On the right of a lifting wheelchair, one side plate ties the rear chassis to the lift arm's hinge. With x forward and z up from the rear axle, and y outward from the chair's middle, it holds a 20 mm hinge pin, of full diameter up to y = 126, at (383, 0) and a 12 mm hook pin at (233, -43). The chassis' side face, at y = 114.5, is drawn against it by an M8 hand screw at (100, -24), whose 12 mm shoulder is 14 mm long and passes through the chassis' 4 mm wall. A cross beam that carries the lift actuator's foot is bolted to it at y = 117 with M8 screws at (260, -36), (287, -30) and (313, -50), and must be located exactly. The actuator puts 3.5 kN into this side; the chassis loads the hand screw with 1.4 kN and the hook with 0.6 kN. Room ends at y = 150 and 60 mm from the axle. It is outdoors; 2,000 a year.

Six fixings at different depths on one long plate call for a casting, so it is A380, die cast and open toward the chair's middle. A 4 mm skin and a 5 mm rim make a tray 18 mm deep. An open tray twists easily, so two zigzags of 4 mm ribs cross between the hand screw and the hook.

The hinge bore bears on 8.5 mm of length: 3,500 / (20 × 8.5) = 21 MPa, which suits aluminium. Two reamed 6 mm dowel holes locate the beam. They are cut in one set-up with the hinge bore, so the dowels put that bore in line with its partner across the chair.

A pad round the hand screw stands 2.45 mm proud to meet the chassis, and four ramps lead the chassis onto it. The screw's shoulder enters a 12.2 mm bore and takes the shear, which spares the thread. Round recesses outside take soft plugs that cover the pin ends.

The part in CadQuery (millimetres):

```python
"""Right cheek. Here y points to the left, so what lies outward at y = 117 stands at -117."""

import math
import cadquery as cq

FRAME_L = 383                      # rear axle to main hinge
CAST_WALL = 4
DRAFT = 1
LEAD = 0.5                                    # the lead-in chamfer of bores and spigots
MOUNT_Y = 114.5
HOOK, HOOK_D, KNOB_AT = (233, -43), 12, (100, -24)
KNOB_SHOULDER = (12, 14)
KNOB_FLOOR = 125
CHEEK = [(72, -54, 6), (272, -86, 150), (429, -18, 34), (401, 46, 34), (314, 8, 12), (298, -13, 20), (270, -23, 40), (72, 8, 6)]
CHEEK_Y, CHEEK_OUT_Y, CAP_FLOOR_Y, KNOB_PAD_Y = 117, 135, 127, MOUNT_Y + 0.05
CHEEK_RIM, CHEEK_LATTICE = 5, (((116, -1), (157, -66), (216, -16), HOOK), ((107, -58), (166, -8), (206, -74), HOOK))        # two zigzag ribs between the knob and the hook
ANCHOR_SCREWS = ((260, -36), (287, -30), (313, -50))
ANCHOR_DOWELS, ANCHOR_DOWEL = ((257.5, -54), (305, -34.5)), (6, 14)
MAIN_PIN_D = 20
HINGE_CAP_R, HOOK_CAP_R = 17, 13

SLOPE = math.tan(math.radians(DRAFT))


def outline(points, height):
    """A closed wire through rounded corners (x, z, radius), at y = -height."""
    spots = [cq.Vector(x, z, 0) for x, z, _ in points]
    path = cq.Workplane("XZ", origin=(0, -height, 0))
    for k, here in enumerate(spots):
        r = points[k][2]
        a, b = (spots[k - 1] - here).normalized(), (spots[(k + 1) % len(spots)] - here).normalized()
        half = a.getAngle(b) / 2
        start, end = here + a * (r / math.tan(half)), here + b * (r / math.tan(half))
        middle = here + (a + b).normalized() * (r / math.sin(half) - r)
        path = path.lineTo(start.x, start.y) if k else path.moveTo(start.x, start.y)
        path = path.threePointArc((middle.x, middle.y), (end.x, end.y))
    return path.close().val()


def inset(points, d):
    """The same corners, d further in. They run counter-clockwise."""
    spots, out = [cq.Vector(x, z, 0) for x, z, _ in points], []
    for k, here in enumerate(spots):
        a, b = (here - spots[k - 1]).normalized(), (spots[(k + 1) % len(spots)] - here).normalized()
        new = here + cq.Vector(0, 0, 1).cross(a + b) * (d / (1 + a.dot(b)))
        out.append((new.x, new.y, max(points[k][2] - d * math.copysign(1, a.cross(b).z), 0.5)))
    return out


def layers(points, levels):
    """A ruled loft of one outline at levels (height, inset)."""
    return cq.Workplane(obj=cq.Solid.makeLoft([outline(inset(points, d), h) for h, d in levels], True))


def boss(x, z, r, root, tip, slope=SLOPE):
    """A round boss or core pin, r at its tip and thicker by the draft at its root."""
    length = abs(tip - root)
    way = cq.Vector(0, math.copysign(1, root - tip), 0)
    return cq.Workplane(obj=cq.Solid.makeCone(r + length * slope, r, length, cq.Vector(x, -root, z), way))


def rib(a, b, t, root, tip):
    """A drafted rib from a to b, t thick at its tip."""
    length, height = math.dist(a, b), root - tip
    grow = 2 * height * SLOPE * 0.7
    base = cq.Plane(origin=((a[0] + b[0]) / 2, -root, (a[1] + b[1]) / 2), xDir=(b[0] - a[0], 0, b[1] - a[1]), normal=(0, 1, 0))
    return cq.Workplane(base).rect(length + grow, t + grow).workplane(offset=height).rect(length, t).loft(ruled=True)


def cast_lead(x, z, d, face):
    """The cone on a core pin that leaves a lead-in at the mouth of a bore d."""
    return boss(x, z, d / 2 + LEAD - 2, face + 1, face - 2, 1)


TAP_DRILL = {3: 2.5, 4: 3.3, 5: 4.2, 6: 5, 8: 6.8, 10: 8.5}


def hole(x, z, face, d, depth, tap=0, ream=False, flat=True):
    """A machined hole: d is its finished size, or its thread's, which is tap deep. A reamed one has a lead-in.
    Threads stand at their major diameter."""
    r = d / 2
    thread, wall = [], r
    if 0 < tap < depth:
        wall = TAP_DRILL[d] / 2
        thread = [(r, tap), (wall, tap)]
    mouth = [(r + LEAD, -1), (r + LEAD, 0), (r, LEAD)] if ream else [(r, -1)]
    profile = [(0, -1), *mouth, *thread, (wall, depth), (0, depth + (0 if flat else 0.6 * wall))]
    return (
        cq.Workplane("XY", origin=(x, -face, z))
        .polyline([(radius, -down) for radius, down in profile])
        .close()
        .revolve(360, (0, 0), (0, 1))
    )


# Crossed ribs keep it from twisting between the knob and the hook.
skin_y = CHEEK_OUT_Y - CAST_WALL
pivots = ((FRAME_L, 0), HINGE_CAP_R, MAIN_PIN_D), (HOOK, HOOK_CAP_R, HOOK_D)

cheek = layers(CHEEK, ((CHEEK_Y, 0), (129, 0.3), (133, 2), (CHEEK_OUT_Y, 5.5))).cut(
    layers(CHEEK, ((CHEEK_Y - 1, CHEEK_RIM), (127, CHEEK_RIM + 0.5), (skin_y, CHEEK_RIM + 3.5)))
)

for centre, cap_r, d in pivots:
    cheek = cheek.union(boss(*centre, d / 2 + 4.5, skin_y + 1, CHEEK_Y))
    cheek = cheek.union(boss(*centre, cap_r + 3, skin_y + 1, CAP_FLOOR_Y - 3.5))
cheek = cheek.union(boss(FRAME_L, 0, HINGE_CAP_R + 4, CHEEK_OUT_Y - 0.5, CHEEK_OUT_Y + 0.6, 1.5))
for x, z in ANCHOR_SCREWS:
    cheek = cheek.union(boss(x, z, 7, skin_y + 1, CHEEK_Y))
cheek = cheek.union(boss(*KNOB_AT, 8.5, skin_y + 1, KNOB_PAD_Y))
for x, z in ANCHOR_DOWELS:
    cheek = cheek.union(boss(x, z, 6, skin_y + 1, CHEEK_Y))

# The right one has the pad, whose four ramps lead the chassis in.
knob_x, knob_z = KNOB_AT
pad = (
    rib((knob_x + 13, knob_z), (knob_x - 13, knob_z), 3, skin_y + 1, KNOB_PAD_Y)
    .union(rib((knob_x, knob_z + 13), (knob_x, knob_z - 13), 3, skin_y + 1, KNOB_PAD_Y))
    .intersect(boss(*KNOB_AT, 8, skin_y + 2, KNOB_PAD_Y, 1.5))
)
cheek = cheek.union(pad)

ribs = (((KNOB_AT[0], -60), (KNOB_AT[0], 4)), ((331, 13), (352, -48)), ((FRAME_L - 13, -5), ANCHOR_DOWELS[1]), (ANCHOR_SCREWS[0], (253, -84)),
        *(leg for zigzag in CHEEK_LATTICE for leg in zip(zigzag, zigzag[1:])))
lattice = rib(ANCHOR_SCREWS[1], (283, -19), 12, skin_y + 1, CHEEK_Y + 1)      # ties the nearest boss to the rim
for a, b in ribs:
    lattice = lattice.union(rib(a, b, CAST_WALL, skin_y + 1, CHEEK_Y + 1))
lattice = lattice.intersect(layers(CHEEK, ((CHEEK_Y, 2), (128.5, 2.2), (skin_y + 1.5, 5))))
cheek = cheek.union(lattice)

for centre, cap_r, d in pivots:
    cheek = cheek.cut(boss(*centre, cap_r, CHEEK_OUT_Y + 1, CAP_FLOOR_Y))
    cheek = cheek.cut(boss(*centre, d / 2 - 1, CHEEK_Y - 1, CAP_FLOOR_Y + 1))
    cheek = cheek.cut(cast_lead(*centre, d, CAP_FLOOR_Y))
for spots, r in (((KNOB_AT, *ANCHOR_SCREWS), 2.8), (ANCHOR_DOWELS, 2.2)):
    for x, z in spots:
        cheek = cheek.cut(boss(x, z, r, KNOB_PAD_Y - 1, skin_y - 1))

# All are cut in one set-up, so that the dowels place the main pin's bore.
through = CHEEK_OUT_Y + 3 - KNOB_FLOOR
holes = [
    hole(FRAME_L, 0, CHEEK_Y, MAIN_PIN_D, 11, ream=True),
    hole(*HOOK, CHEEK_Y, HOOK_D, 11, ream=True),
    hole(*KNOB_AT, KNOB_PAD_Y, KNOB_SHOULDER[0] + 0.2, KNOB_FLOOR - KNOB_PAD_Y),
    hole(*KNOB_AT, KNOB_FLOOR, 8, through, tap=through, flat=False),
    *(hole(x, z, CHEEK_Y, 8, 15, tap=13) for x, z in ANCHOR_SCREWS),
    *(hole(x, z, CHEEK_Y, ANCHOR_DOWEL[0], 11, ream=True) for x, z in ANCHOR_DOWELS),
]
for tool in holes:
    cheek = cheek.cut(tool)

result = cheek
```
